Needed 400 times a year, this part holds the thrust end of a small ball screw and one end stop of its slide. Measured from the screw axis, its feet stand 42.5 mm below in a channel 56.1 mm wide, on M4 screws from beneath at ±23.5 mm; it takes two 8 × 22 × 7 mm angular contact bearings, together 13.5 to 14 mm wide, whose outer rings a cap on four M3 screws, ±10.5 mm both ways, must be able to pinch from the rear; a buffer 10 mm thick and 15 mm long, with an 8 mm M4 stud, sits 21 mm above and stands only 7 mm out of the front face. A slide 36 mm wide passes beneath, up to 16 mm below the axis, its arm passes over the top, with its underside 30 mm above the axis, and the stalled motor pulls along the screw with 570 N.

The bearing seat decides the thickness. It is 22 mm wide and 13.4 mm deep, so even the narrowest pair stands 0.1 mm proud and the cap always pinches it. Behind it a 19 mm hole leaves a shoulder 1.5 mm high and 2.6 mm thick for the outer ring, which makes 16 mm in all.

The slide has to pass, so the block stands on two legs, 9 mm wide, either side of an arch 38 mm wide that ends 15 mm below the axis. Its top, 28 mm above the axis, stays 2 mm under the slide's arm. At stall the legs bend with 570 × 42.5 = 24 N m, or 32 MPa at the feet. Milled 6061 is ample.

The buffer is longer than its gap, so it sinks into a well 11 mm wide and 8 mm deep. The other 8 mm of thickness takes the stud's thread.

The part in OpenSCAD (millimetres):

```openscad
/*
Fixed block. The solid's Z is the screw's axis and points to the rear, Y is up, and the origin is at mid-thickness.

In the names of the sizes, Z is the height in the machine.
*/

$fn = 96;
EPS = 0.01;

PITCH = [[3, 0.5], [4, 0.7]];
RUN_OUT = 2; // pitches of drilled hole under a thread
LEAD_IN = 0.5;
BOX_H = 105;
BOX_Z = 71.5;
WALL = 2.5;
BOTTOM_Z = BOX_Z - BOX_H / 2;
FLOOR_Z = BOTTOM_Z + WALL;
BEARING_708 = [8, 22, 7, 12.5];
SCREW_Z = 70;
PLATE_T = 8;
CHANNEL_W = 56;
CHANNEL_DEPTH = 2;
PLATE_Z = FLOOR_Z + PLATE_T;
CHANNEL_Z = PLATE_Z - CHANNEL_DEPTH;
AXIS_H = SCREW_Z - CHANNEL_Z;
BLOCK_TOP = 28;
BLOCK_SCREW_X = 23.5;
BLOCK_THREAD = 12;
ARCH_W = 38;
ARCH_R = 3;
BLOCK_ARCH = 15;
FIXED_T = 16;
FIXED_HOLE = 19;
CAP_THREAD = 8.5;
CAP_SCREWS = [for (x = [-10.5, 10.5], z = [-10.5, 10.5]) [x, z]];
CAP_PINCH = 0.6; // a matched pair is up to 0.5 narrower (ISO 492), and the cap (screws at 0.5 N m) must still stand off the block
FIXED_SEAT = 2 * BEARING_708[2] - CAP_PINCH;
BUFFER_RISE = 21;
BUFFER_WELL_D = 11;
BUFFER_WELL = 8;

module drilled(d, depth) {
    translate([0, 0, -depth])
        cylinder(d = d, h = depth + EPS);
}

module tapped(d, depth) {
    pitch = lookup(d, PITCH);
    drilled(d, depth);
    drilled(d - pitch, depth + RUN_OUT * pitch);
}

module led_in(d, depth, lead = LEAD_IN) {
    drilled(d, depth);
    translate([0, 0, -lead])
        cylinder(r1 = d / 2, r2 = d / 2 + lead + EPS, h = lead + EPS);
}

// A block that stands on two legs in the drive plate's channel, about the screw's axis.
module pedestal(top, thickness, arch = BLOCK_ARCH) {
    difference() {
        linear_extrude(thickness, center = true)
            difference() {
                translate([-CHANNEL_W / 2, -AXIS_H])
                    square([CHANNEL_W, top + AXIS_H]);
                translate([0, -AXIS_H])
                    offset(r = ARCH_R) offset(delta = -ARCH_R)
                        square([ARCH_W, 2 * (AXIS_H - arch)], center = true);
            }
        for (x = [-BLOCK_SCREW_X, BLOCK_SCREW_X])
            translate([x, -AXIS_H, 0])
                rotate([90, 0, 0])
                    tapped(4, BLOCK_THREAD);
    }
}

difference() {
    pedestal(BLOCK_TOP, FIXED_T);
    translate([0, 0, FIXED_T / 2]) {
        drilled(FIXED_HOLE, FIXED_T + EPS);
        led_in(BEARING_708[1], FIXED_SEAT); // H7 seat of two 708A bearings
        for (p = CAP_SCREWS)
            translate(p)
                tapped(3, CAP_THREAD);
    }
    translate([0, BUFFER_RISE, -FIXED_T / 2])
        rotate([180, 0, 0]) {
            drilled(4, FIXED_T + EPS);
            drilled(BUFFER_WELL_D, BUFFER_WELL);
        }
}
```
